- Job: seal a round 7 mm power cable where it leaves a motor's plastic hood, against splashing water and oil mist.
- Datum: the cable axis.
- Opening in the hood's front wall: an arch of 4.6 mm radius about the axis, with sides leaning out 3° down to an open base 4.5 mm below the axis. The wall is 1.8 mm thick.
- Floor: a flat rubber gasket closes the base when the hood is screwed down.
- Behind the wall: a rib leaves a gap of 2.1 mm at axis height, narrowing to 1.75 mm near the roof. The roof is 6.3 mm above the axis.
- The cable's pull is taken elsewhere, but the grommet must not creep out of the wall.
- It is threaded on the cable before the hood comes down over it.
- Quantity: 30,000 a year.

The opening has a flat bottom and leaning sides, so the seal copies that arch and not a plain ring. Its nose is 1.8 mm long with a radius of 4.8 mm, 0.2 mm larger than the opening. As the hood comes down, the leaning sides wedge the nose inward on the cable. The 1.3 mm of rubber above the cable closes to 1.1 mm, about 15%.

The bore is 7 mm, equal to the cable, so the grommet slides on by hand and seals only once squeezed.

A collar of 5.7 mm radius and 1.6 mm thickness sits behind the wall. It is too large for the opening and fits the gap even at its narrow top, so the grommet cannot leave either way.

It is compression moulded in NBR, for oil, with the mould parted at the collar's face.

CAD program (CadQuery, mm):

```python
"""Power grommet. Its nose fills the hood's arch; its collar is shut in between the hood's front wall and the rib behind it.

The origin lies on the hood's base, 4.5 below the cable axis, where nose and collar meet; y is up and z points out of the hood.
"""

import math
import cadquery as cq

DRAFT_IN = 3
GROMMET_GRIP = 0.2
POWER_D = 7
HOOD_WALL = 1.8
ARCH_R, ARCH_AT = 4.6, 4.5
COLLAR_R = 5.7
COLLAR_L = 1.6


def polar(r, angle):
    return r * math.cos(math.radians(angle)), r * math.sin(math.radians(angle))


def slope(angle):
    return math.tan(math.radians(angle))


def arch(r):
    """A cable arch across x: round above the cable, with leaning sides down to the hood's base."""
    y, z = polar(r, DRAFT_IN)
    foot = y + (ARCH_AT + z) * slope(DRAFT_IN)
    return (
        cq.Workplane("XY")
        .moveTo(-y, ARCH_AT + z)
        .lineTo(-foot, 0)
        .lineTo(foot, 0)
        .lineTo(y, ARCH_AT + z)
        .threePointArc((0, ARCH_AT + r), (-y, ARCH_AT + z))
        .close()
    )


nose = arch(ARCH_R + GROMMET_GRIP).extrude(HOOD_WALL)
collar = arch(COLLAR_R).extrude(-COLLAR_L)

result = (
    nose.union(collar)
    .faces(">Z")
    .workplane(origin=(0, ARCH_AT, 0))
    .hole(POWER_D)
)
```
